- Job: interrupt the light of three slot sensors as a carriage passes them.
- Datum: the carriage's flat side face, heights above the machine bed, and the carriage's centre at its home position.
- Fixing: two M5 threads in that face, 25 either side of centre, height 92. The face starts at height 84.5.
- Sensors: slots 5 wide, centred 14.85 out from the face, open at the top, from height 44 to 53.
- At home, one sensor's beam is 13 behind the centre and one 13 ahead. Each must switch after 5 to 6 of travel toward it.
- Between face and sensors lies the fixed body: top at height 84, side 8 out.
- Speed 500 mm/s, no load but its own weight; clean room, wiped with alcohol.
- 600 a year.

The flag has to step over the body's edge and then drop into the slots. One laser-cut piece of 0.8 mm stainless 304 with two bends does that, and it needs no coating that could chip.

The seat is 70 long, so both M5 screws hold it square to the travel. From its middle a tongue runs outward 1.3 above the body's top, then turns down at 15.5 from the face. It hangs in the slot with at least 1.85 on either side, enough for bending tolerance.

The tip ends at height 46. That is 7 deep in the slot and 2 above its floor.

The tongue's width sets the switching points. With the beams 13 from its centre, a 15 wide tongue reaches either one after 13 − 7.5 = 5.5 of travel.

The part in OpenSCAD (millimetres):

```openscad
// Sensor flag. Its seat on the carriage's side lies on x = 0.

$fn = 96;

CLEAR = 5.5;  // M5
FLAG_T = 0.8;
FLAG_L = 70;
FLAG_Z = [87.3, 98];
FLAG_SCREW_Y = 25;
FLAG_SCREW_Z = 92;
TONGUE_W = 15;
TONGUE_REACH = 15.5;
TONGUE_Z = 85.3;
TONGUE_TIP_Z = 46;
SIDES = [-1, 1];
eps = 0.01;

// Points of an arc about c, from angle a to angle b.
function arc(c, r, a, b, n = $fn / 4) =
    [for (i = [0:n]) let (t = a + (b - a) * i / n) c + r * [cos(t), sin(t)]];

// Cross-section: x to the right, heights upward.
module crank() {
    upper = [-2 * FLAG_T, TONGUE_Z + 2 * FLAG_T];
    lower = [2 * FLAG_T - TONGUE_REACH, TONGUE_Z - FLAG_T];
    polygon(concat(
        arc(upper, 2 * FLAG_T, 270, 360),
        [[0, FLAG_Z[1]], [-FLAG_T, FLAG_Z[1]]],
        arc(upper, FLAG_T, 360, 270),
        arc(lower, 2 * FLAG_T, 90, 180),
        [[-TONGUE_REACH, TONGUE_TIP_Z], [FLAG_T - TONGUE_REACH, TONGUE_TIP_Z]],
        arc(lower, FLAG_T, 180, 90)
    ));
}

module flag() {
    difference() {
        union() {
            rotate([90, 0, 0])
                linear_extrude(TONGUE_W, center = true)
                    crank();
            translate([-FLAG_T, -FLAG_L / 2, FLAG_Z[0]])
                cube([FLAG_T, FLAG_L, FLAG_Z[1] - FLAG_Z[0]]);
        }
        for (e = SIDES)
            translate([-FLAG_T / 2, e * FLAG_SCREW_Y, FLAG_SCREW_Z])
                rotate([0, 90, 0])
                    cylinder(d = CLEAR, h = FLAG_T + 2 * eps, center = true);
    }
}

flag();
```
